We need a removable panel that closes one of two wiring bays in the top of a bench machine, 800 a year. The bay is 117.5 mm wide and 558.5 long, between a front wall and a rear sheet panel. Measured from the bay's centre line, its front end and the top of the cross bars, the deck surface is at 28. The two bars are 20 wide and lie across the bay at 90 and 440. The front wall has two 4.2 mm holes at ±35, height 10, and the rear panel has M4 clearance holes at the same places. A technician must be able to lift the panel out once the rear panel is off. A leaning hand presses on it with 150 N, and it must be earthed through the rear screws.

The panel has to stand 28 mm above its bars and stay flat over the 350 mm between them. An extrusion in 6063-T6 gives both in one section: a 5 mm top on two legs, 10 wide, at ±35. With 150 N at mid-span it bends about 0.03 mm.

The legs also stand in line with the holes at both ends, so each takes a pressed 4 mm dowel in front and an M4 thread, 10 deep, behind. The dowels slip into the front wall, and no screw is needed there: the panel slides back and lifts out. The top is 116.7 wide, which leaves 0.4 mm at each side of the bay. After sawing, only the four end holes are machined. The panel is anodised, with the rear threads masked so that the screws make contact for the earth.

CAD program (build123d, mm):

```python
"""Deck panel."""

import math
from collections import namedtuple
from build123d import *

PITCH = {3: 0.5, 4: 0.7, 5: 0.8, 6: 1.0}
DRILL_POINT = 0.3
LEAD_IN = 0.5
DOWEL_D = 4
DOWEL_IN = 7
DOWEL_FIT = 0.02
DECK_Z = 130
DECK_L = 558.5
SEAM = 0.4
SEAM_INNER = 81.5
SEAM_OUTER = 199
BAR_TOP = 102
PANEL_HALF = (SEAM_OUTER - SEAM_INNER) / 2 - SEAM
PANEL_T, PANEL_LEG, PANEL_LEG_X, PANEL_H, PANEL_PORT_Z = 5, 10, 35, DECK_Z - BAR_TOP, 112
PY = (0, 1, 0)
NY = (0, -1, 0)
BOTH = (-1, 1)
STANDING = (Align.CENTER, Align.CENTER, Align.MIN)


def profile(points):
    """A face through (x, y) corners; a third number rounds that corner."""
    if sum(a[0] * b[1] - a[1] * b[0] for a, b in zip(points, [*points[1:], points[0]])) < 0:
        points = points[::-1]
    face = Face(Wire.make_polygon([(p[0], p[1], 0) for p in points]))
    for x, y, radius in (p for p in points if len(p) == 3):
        face = face.fillet_2d(radius, [min(face.vertices(), key=lambda corner: math.dist((corner.X, corner.Y), (x, y)))])
    return face


def symmetric(half):
    return [*half, *((-p[0], *p[1:]) for p in reversed(half))]


def turned(points):
    """A solid of revolution about z through (radius, z) corners."""
    with BuildPart() as part:
        with BuildSketch(Plane.XZ):
            add(profile(points))
        revolve(axis=Axis.Z)
    return part.part


Holes = namedtuple("Holes", "kind d depth along points blind head sink", defaults=(False, 0, 0))


def tapped(size, depth, along, points, blind=True):
    return Holes("tapped", size, depth, along, points, blind)


def reamed(d, depth, along, points, blind=False, beyond=LEAD_IN):
    """beyond: how far a blind hole is drilled past its reamed depth."""
    return Holes("reamed", d, depth, along, points, blind, d + 0.6, beyond * blind)


def dowel_seats(d, along, points, through=0, beyond=LEAD_IN):
    """Holes that grip their dowels."""
    return reamed(d - DOWEL_FIT, through or DOWEL_IN + 1, along, points, not through, beyond)


def pilot(row):
    """Diameter and depth of the drill that goes before a tap or reamer."""
    if row.kind == "tapped":
        return round(row.d - PITCH[row.d], 1), row.depth + 2 * PITCH[row.d] * row.blind
    return row.d - 0.2, row.depth + row.sink


def cut_holes(table):
    """Cuts each row of a hole table out of the part that is being built."""
    for row in table.values():
        with Locations(*[Plane(origin=p, z_dir=row.along) for p in row.points]):
            Cylinder(row.d / 2, row.depth, align=STANDING, mode=Mode.SUBTRACT)
            if row.blind:
                d, depth = pilot(row)
                add(turned([(0, 0), (d / 2, 0), (d / 2, depth), (0, depth + DRILL_POINT * d * (row.kind == "reamed"))]), mode=Mode.SUBTRACT)
            if row.kind == "counterbored":
                Cylinder(row.head / 2, row.sink, align=STANDING, mode=Mode.SUBTRACT)
            elif row.head:
                Cone(row.head / 2, row.d / 2 - 0.1, (row.head - row.d) / 2 + 0.1, align=STANDING, mode=Mode.SUBTRACT)


DECK_PANEL_HOLES = {
    "dowels": dowel_seats(DOWEL_D, PY, [(s * PANEL_LEG_X, 0, PANEL_PORT_Z - BAR_TOP) for s in BOTH], beyond=0),
    "rear panel": tapped(4, 10, NY, [(s * PANEL_LEG_X, DECK_L, PANEL_PORT_Z - BAR_TOP) for s in BOTH]),
}


def deck_panel_section():
    under, outer, inner = PANEL_H - PANEL_T, PANEL_LEG_X + PANEL_LEG / 2, PANEL_LEG_X - PANEL_LEG / 2
    return Plane.XZ * profile(symmetric([(PANEL_HALF, PANEL_H, 0.6), (PANEL_HALF, under), (outer, under, 2), (outer, 0), (inner, 0), (inner, under, 2)]))


with BuildPart() as part:
    extrude(deck_panel_section(), amount=DECK_L, dir=PY)
    cut_holes(DECK_PANEL_HOLES)

result = part.part
```
